Two thrust bearing pairs in a robot's lift, one on the screw and one on the tool shaft, sit in open seats. Each needs a part that holds its outer rings down. With two per robot, 240 are needed a year.

- Bearing pair: 28 mm outside, standing 0.3 mm proud of the surrounding face; the inner rings measure 17.1 mm over their land and turn.
- On the tool shaft, a locknut of 22 mm turns with the inner ring, 1 mm above the bearing.
- Around the seat are four M3 threads, 7 mm deep, on a 26 mm square.
- The narrower of the two carriers is 36 mm wide.
- Thrust: 510 N peak, in either direction.
- Dry, enclosed surroundings with some grease.

Only the outer ring may be touched, and the locknut has to turn freely. An opening of 24 mm does both: it clears the nut by 1 mm all round and still covers the outer 2 mm of the ring.

The outline is a 36 mm square with 5 mm corners, flush with the narrower carrier. Four 3.4 mm holes match the threads. The same piece fits both places, so there is one flat blank to laser-cut, with no bends.

Because the bearings stand 0.3 mm proud, the plate bears on them before it meets the carrier, and the screws keep it pressed there. It must be stiff, so I take 2.28 mm mild steel, zinc plated.

Each screw holds 510 / 4 = 128 N of thrust. The plate is weakest halfway along its sides, where 6 mm are left on each side of the opening, together 12 × 2.28² / 6 = 10.4 mm³. Two screws bend each half there: they pull 13 mm from the middle, and the ring presses back at 2 × 13 / π = 8.3 mm, so the arm is 4.7 mm. The thrust alone would give 2 × 128 × 4.7 / 10.4 = 116 MPa.

The clamping is the larger load. At the usual 1.2 N m an M3 screw pulls with about 2000 N, which would give 2 × 2000 × 4.7 / 10.4 = 1808 MPa; the steel yields at 235, so the corners would bend down for good. The screws are therefore tightened to 0.12 N m only, with medium thread locker. Each then pulls with about 200 N, and the plate bends with 2 × 200 × 4.7 / 10.4 = 181 MPa. Together they press with about 800 N, over the 510 N of thrust, so the rings stay down in their seat. The thrust then adds hardly anything to the bending: the plate is far softer than the rings, so it is the seat that is relieved.

CAD program (CadQuery, mm):

```python
"""Bearing retainer."""

import cadquery as cq

SHEET = 2.28
CLEAR = {3: 3.4, 4: 4.5, 5: 5.5, 6: 6.6, 10: 11}

result = (
    cq.Workplane("XY")
    .rect(36, 36)
    .extrude(SHEET)
    .edges("|Z")
    .fillet(5)
    .cut(cq.Workplane("XY").circle(12).extrude(SHEET))
    .cut(cq.Workplane("XY").rarray(26, 26, 2, 2).circle(CLEAR[3] / 2).extrude(SHEET))
)
```
